A carriage climbs two racks. At its left end something must hold the drive shaft's bearing, a guide roller's stud and a small sensor board.

Datum: x from a plane 263.5 mm left of the carriage's middle, positive inward; y from its front edge; z from the base's underside.

- Base top at z 1.52, with M3 studs at (10.5, 66) and (9.5, 89) in x, y.
- Flanged ball bearing, 17 mm outside, axis at y 104, z 16; its flange seats at x −1.52, facing out.
- M5 roller stud at y 72, z 16.
- Sensor board on two M3 standoffs at y 88 and 117.5, z 32.5. Its plug, 10 × 5 mm, passes through at y 107, z 32.5.
- Adjustable 1.2 mm along x, to set the shaft's end play.
- Loads: 45 N at the bearing, 30 N at the roller.
- Room: y 60 to 122.4.
- Dry indoor air; 1,000 a year.

Everything mounts on one upright plane and bolts to one level one, so this is an L in 1.52 mm DC01 sheet, laser cut and bent. The loads are small; what matters is the distance between bearing and roller, and cutting both holes in the same wall fixes it at 32 mm.

A laser edge is too rough for a bearing. That hole is cut undersize and reamed to 16.99 mm, then masked while the rest is zinc plated. The stud's hole is 5.1 mm.

The wall rises to z 43 behind y 83, where the sensor board needs it, and stays at 24 in front. A 4.2 mm hole takes the front standoff, which is clinched, and a 12 × 8 mm opening passes the plug with at least 1 mm to spare all round. The rear standoff's middle lies 4.5 mm from both the wall's edge and the opening, where about 6 mm is asked to clinch M3, and neither edge has room to move 1.5 mm. Pressed in there, a standoff would bulge the sheet and be gripped poorly. So the rear one is a loose 2.5 mm spacer over a plain 3.4 mm hole. It matches the front one, which is 4 mm long and stands 4 − 1.52 = 2.48 mm off the wall. An M3 × 10 screw passes board, spacer and wall, 1.6 + 2.5 + 1.52 = 5.62 mm, and leaves 4.38 mm for a 4 mm locking nut on the inside.

The foot turns inward, away from rack and roller. Its slots are 3.4 × 4.6 mm along x, which gives the 1.2 mm of setting.

CAD program (build123d, mm):

```python
"""Left end plate."""

from build123d import *

T = 1.52  # sheet thickness of this plate and of the base
BEND_R = 1.5
OUT = BEND_R + T  # from an outside corner to the end of its bend
DECK = T  # top of the base
WALL_FOOT = DECK + OUT  # where a bracket's wall leaves its bend
M3_CLEAR = 3.4
CLINCH_HOLE = 4.2  # for M3 self-clinching nuts and standoffs
SETTING = 1.2  # travel of the slots that set the shafts' end play
BASE_DEPTH = 124
SHOULDER_Y = 60  # the base widens here
CROSS_AXIS = (104, 16)
BEARING_SEAT = 16.99
ROLLER = (72, CROSS_AXIS[1])  # axis of the roller's stud, level with the drive shaft
ROLLER_SCREW = 5
END_TOPS, END_STUDS = {-1: 43, 1: 32}, [(10.5, 66), (9.5, 89)]
SMALL_PLUG = dict(width=10, height=5, on_board=0, mouth=7, plug=5)
END_BOARD_CORNER = (84, 28)
END_BOARD_HOLES = [(4, 4.5), (33.5, 4.5)]
END_SOCKET = (23, 4.5)


def outline(*corners):
    """A face through (x, y) corners; a third number rounds that corner."""
    face = Face(Wire.make_polygon([corner[:2] for corner in corners]))
    for corner in corners:
        if len(corner) == 3:
            face = face.fillet_2d(corner[2], [face.vertices().sort_by_distance(corner[:2])[0]])
    return face if face.normal_at().Z > 0 else -face


def fold(start, end, first, second, thick=T):
    """A right-angle bend along the outside corner from start to end, whose legs leave toward first and second."""
    start, end, first, second = map(Vector, (start, end, first, second))
    out = BEND_R + thick
    with BuildSketch(Plane(start + (first + second) * out, -first, first.cross(second))) as quarter:
        Circle(out)
        Circle(BEND_R, mode=Mode.SUBTRACT)
        Rectangle(out, out, align=Align.MIN, mode=Mode.INTERSECT)
    extrude(quarter.sketch, amount=(end - start).length, dir=(end - start).normalized())


def setting_slot(width, angle, travel=SETTING):
    SlotOverall(width + travel, width, rotation=angle, mode=Mode.SUBTRACT)


X = Vector(1, 0, 0)
Z = Vector(0, 0, 1)
END_STANDOFFS = [(END_BOARD_CORNER[0] + y, END_BOARD_CORNER[1] + z) for y, z in END_BOARD_HOLES]
side = -1

front, foot_rear, rear, foot = SHOULDER_Y + 2, 100, BASE_DEPTH - 2, 15
with BuildPart() as plate:
    with BuildSketch(Plane.YZ):
        add(outline((front, WALL_FOOT), (rear, WALL_FOOT, 1), (rear, END_TOPS[side], 3), (83, END_TOPS[side], 3), (77, 24, 3), (front, 24, 6)))
        with Locations(CROSS_AXIS):
            Circle(BEARING_SEAT / 2, mode=Mode.SUBTRACT)
        with Locations(ROLLER):
            Circle(ROLLER_SCREW / 2 + 0.05, mode=Mode.SUBTRACT)
        if side < 0:
            with Locations(END_STANDOFFS[0]):
                Circle(CLINCH_HOLE / 2, mode=Mode.SUBTRACT)
            with Locations(END_STANDOFFS[1]):  # too near two edges to clinch, so a screw and nut hold a loose spacer
                Circle(M3_CLEAR / 2, mode=Mode.SUBTRACT)
            with Locations((END_BOARD_CORNER[0] + END_SOCKET[0], END_BOARD_CORNER[1] + END_SOCKET[1])):
                RectangleRounded(SMALL_PLUG["width"] + 2, SMALL_PLUG["height"] + 3, 1, mode=Mode.SUBTRACT)
    extrude(amount=side * T)
    fold((side * T, front, DECK), (side * T, foot_rear, DECK), -side * X, Z)
    with BuildSketch(Plane.XY.offset(DECK)):
        add(outline((-side * BEND_R, front), (-side * foot, front, 2), (-side * foot, foot_rear, 2), (-side * BEND_R, foot_rear)))
        with Locations(*[(-side * inset, y) for inset, y in END_STUDS]):
            setting_slot(M3_CLEAR, 0)
    extrude(amount=T)

result = plate.part
```
